- Holds down the springs of a wheel suspension: they press on a sliding arm below and on a cap above, and this part ties the cap to the floor plate.
- Datum: floor plate's top. The plate is 3 mm thick with a 5.5 mm hole.
- Cap: seat at height 111, 4 mm thick, 5.5 mm hole.
- The arm slides along the part through a 10 mm hole and must not touch it.
- Two rubber tubes with 7.7 mm bores sit on the part and should grip it lightly.
- Pull: 84 N at rest, up to 330 N with the wheel on a 10 mm sill.
- Floor damp and dust reach it.
- Needed: 4,000 a year.

The rubber bores and the arm's hole leave a narrow choice of diameter. Bright bar of 8 mm stretches the 7.7 mm tubes slightly, so they stay put, and leaves 1 mm all round in the arm. It needs no turning on the outside.

The length is 111 mm, faced at both ends, because it sets how far the springs are squeezed. Each end has an M5 thread 12 mm deep, so one screw through the plate and one through the cap complete the joint. The ends are alike and the rod can't go in upside down.

Strength is no issue: at 330 N the M5 screw's 14.2 mm² sees 23 MPa, and the ring of steel round the thread is larger still. That allows free-cutting 11SMnPb30, which taps cleanly. Zinc plating guards it against damp, and 0.3 mm chamfers help the rubber on.

CAD program (CadQuery, mm):

```python
"""Tie rod."""

import cadquery as cq

FLOOR_Z = 40
ARM_BAR = 25
ARM_Z = 76
ARM_POCKET = (22.6, 2)
SPRING_FITTED = 52
ROD_D = 8

POST_THREAD = 12
ARM_TOP = ARM_Z + ARM_BAR
SPRING_Z = ARM_TOP - ARM_POCKET[1]
ROD_TOP = SPRING_Z + SPRING_FITTED
ROD_L = ROD_TOP - FLOOR_Z

result = (
    cq.Workplane("XY")
    .circle(ROD_D / 2)
    .extrude(ROD_L)
    .edges("%CIRCLE")
    .chamfer(0.3)
    .faces("<Z")
    .workplane()
    .cboreHole(4.2, 5, POST_THREAD, depth=POST_THREAD + 3)
    .faces(">Z")
    .workplane()
    .cboreHole(4.2, 5, POST_THREAD, depth=POST_THREAD + 3)
)
```
